A strawberry gripper cuts the stem by pressing a thin steel blade against a block on the opposite finger. Please design that block; 20 a year, plus spares, since it wears.

It sits on top of an 8 mm wide finger. Take the finger's inner face and top face as datums. Two M2 threads lie 12 mm apart on the finger's middle line. Below the block, a soft pad stands 3 mm out from the inner face. The blade is 18 mm long, travels level 2 mm above the finger's top, and at full closing its edge is 2 mm from the inner face. Closing force can reach 50 N. The block touches food plants, gets wet, and must not blunt the blade.

The block must be softer than the blade and safe beside fruit. Food-grade acetal sheet suits both, and it takes up little water. A laser cuts the outline and both holes, so a spare is cheap.

It is 18 mm long, to match the blade, and 10 mm wide: the finger's 8 mm plus a 2 mm ledge over the inner face. The edge therefore just touches at full closing. The ledge stays 1 mm behind the pad's face, so the pads grip the stem before the cut is finished.

The two corners on the ledge are square, so the front is flat over the blade's full 18 mm. With 1 mm radii, like those of the two corners at the back, only 16 mm would be flat: the last millimetre of the edge at each end would have nothing to press on and could leave a stem uncut.

At 4 mm thick, the block has its middle at the blade's height, with 2 mm of material above and below the edge. Spread over the 18 mm flat and the full thickness, 50 N is only 0.7 MPa; the edge itself will slowly mark a groove. Two 2.4 mm holes take M2 screws from above, so the block is changed without removing the finger.

CAD program (build123d, mm):

```python
"""Anvil. The finger's top face lies at z = 8 and its inner face at y = -4; x runs along the finger, with x = 68 midway between the two threads."""

from build123d import *

UP = (0, 0, 1)
FAR = (0, 1, 0)
REAR = (1, 0, 0)
HANGS = (Align.CENTER, Align.CENTER, Align.MAX)


def at(x, y, z, way=UP):
    """A place whose z axis points along way: out of the face that a screw's head bears on."""
    return Location(Plane((x, y, z), x_dir=FAR if way[0] else REAR, z_dir=way))


def grid(place, dx, dy):
    return [place * Pos(x, y, 0) for x in sorted({-dx / 2, dx / 2}) for y in sorted({-dy / 2, dy / 2})]


def raised(places, height):
    return [place * Pos(0, 0, height) for place in places]


CLEAR = {2: 2.4, 2.5: 2.9, 3: 3.4, 4: 4.5, 5: 5.5, 6: 6.6, 8: 9, 10: 11}
FINGER_W, FINGER_TOP, ANVIL_T, PAD_T, WORK_X = 8, 8, 4, 3, 68
CUT_Y = 1
BLADE_SCREWS = grid(at(WORK_X, 0, FINGER_TOP), 12, 0)


def bore(places, d, depth, start=0):
    with Locations(*raised(places, -start)):
        Cylinder(d / 2, depth, align=HANGS, mode=Mode.SUBTRACT)


def pad(place, length, width, radius, depth, mode=Mode.ADD):
    """A rounded rectangle extruded from place along its z axis."""
    with BuildSketch(Plane(place)) as outline:
        RectangleRounded(length, width, radius)
    extrude(outline.sketch, depth, dir=Plane(place).z_dir, mode=mode)


t = ANVIL_T
ledge = PAD_T - CUT_Y

with BuildPart() as part:
    pad(at(WORK_X, -ledge / 2, FINGER_TOP), 18, FINGER_W + ledge, 1, t)
    with Locations((WORK_X, -FINGER_W / 2 - ledge, FINGER_TOP)):  # square corners on the ledge, so that the whole blade meets a flat
        Box(18, ledge, t, align=(Align.CENTER, Align.MIN, Align.MIN))
    bore(BLADE_SCREWS, CLEAR[2], t, -t)

result = part.part
```
